- Links a pack pusher's air cylinder and its linear guide to the beam that reaches over a table.
- Datum: the cylinder driver's front face, at its middle. Everything below lies in this plane.
- Driver: four M10 threads, 160 mm wide by 70 mm high.
- Guide blocks: two, centred at ±120 mm and 137 mm below; each has four M6 threads on a 35 mm square.
- Reaching beam: 80 mm square tube, running backwards, its middle 218 mm above.
- A post, 80 mm square tube, is welded to the front from 157 mm below to 258 mm above.
- Push: 980 N, acting 0.65 m behind, which twists the piece by 640 N·m about a vertical axis. In a jam the cylinder's full 1870 N acts there, which makes 1220 N·m.
- Nothing may project behind the plane beside the cylinder.
- Indoor; 20 a year.

All three neighbours share one plane, so a single flat plate joins them without steps. It is laser-cut from 12 mm S355, 440 mm high.

The outline follows the fixings: 310 mm wide across the guide blocks, tapering to 110 mm at the top, 10 mm above the reaching beam, which leaves room for its weld. Corners are rounded to 10 mm.

Twist is the hard load for a flat plate. Just under the beam it is 152 mm wide, and 640 N·m alone would give 3T/bt² = 88 MPa and turn it about 1° in 200 mm. The point of the push, 0.65 m behind, would then trail by some 12 mm. The post on the front closes the section and takes most of that twist. In a jam the plate alone would see 167 MPa, still below the 205 MPa or so at which S355 yields in shear.

Four 11 mm holes fit the driver's M10 screws and eight of 6.6 mm fit the blocks, with clearance to align the two. It is painted after welding, all but the seats of the blocks and the driver, which stay bare.

The post's two long welds draw the plate's sides forward, and half a degree at each would tilt the guide blocks as much against their straight rail and put their seats 0.7 mm out of the plane. So once the post is on, the plate is pressed straight and its rear face milled flat within 0.05 mm, from the bottom edge to 60 mm above the driver's middle. This takes off at most 0.5 mm, and the narrow part under the beam keeps its 12 mm. The reaching beam is welded on only then, as it would stand in the cutter's way.

The part in CadQuery (millimetres):

```python
"""Pusher upright."""

import cadquery as cq

CLEAR = {4: 4.5, 5: 5.5, 6: 6.6, 8: 9, 10: 11, 12: 13.5, 16: 17.5}  # ISO 273 medium
TABLE_Z = 997
TABLE_BEAM_H = 120
TABLE_BEAM_Z = TABLE_Z - TABLE_BEAM_H / 2
WAY_Z = 800
WAY_BLOCK_SCREWS = 35
WAY_BLOCK_X = 120
UPRIGHT_T = 12
UPRIGHT_BOLTS = (160, 70)
PUSHER_BEAM = 80
PUSHER_Z = 1155


def half(size):
    return -size / 2, size / 2


def corners(u, v, centre=(0, 0)):
    return [(centre[0] + a, centre[1] + b) for a in half(u) for b in half(v)]


WAY_BLOCKS = [(x, WAY_Z - TABLE_BEAM_Z) for x in half(2 * WAY_BLOCK_X)]
WAY_BLOCK_HOLES = [hole for at in WAY_BLOCKS for hole in corners(WAY_BLOCK_SCREWS, WAY_BLOCK_SCREWS, at)]


def make_pusher_upright():  # its rear face is milled flat between the welding of the post and of the beam
    top, way = PUSHER_Z + PUSHER_BEAM / 2 + 10 - TABLE_BEAM_Z, WAY_Z - TABLE_BEAM_Z
    right = [(WAY_BLOCK_X + 35, way - 35), (WAY_BLOCK_X + 35, way + 35), (105, 55), (55, top)]
    return (
        cq.Workplane("XZ")
        .polyline(right + [(-x, z) for x, z in right[::-1]])
        .close()
        .extrude(UPRIGHT_T)
        .edges("|Y")
        .fillet(10)
        .faces("<Y")
        .workplane(origin=(0, 0, 0))
        .pushPoints(corners(*UPRIGHT_BOLTS))
        .hole(CLEAR[10])
        .pushPoints(WAY_BLOCK_HOLES)
        .hole(CLEAR[6])
    )


result = make_pusher_upright()
```
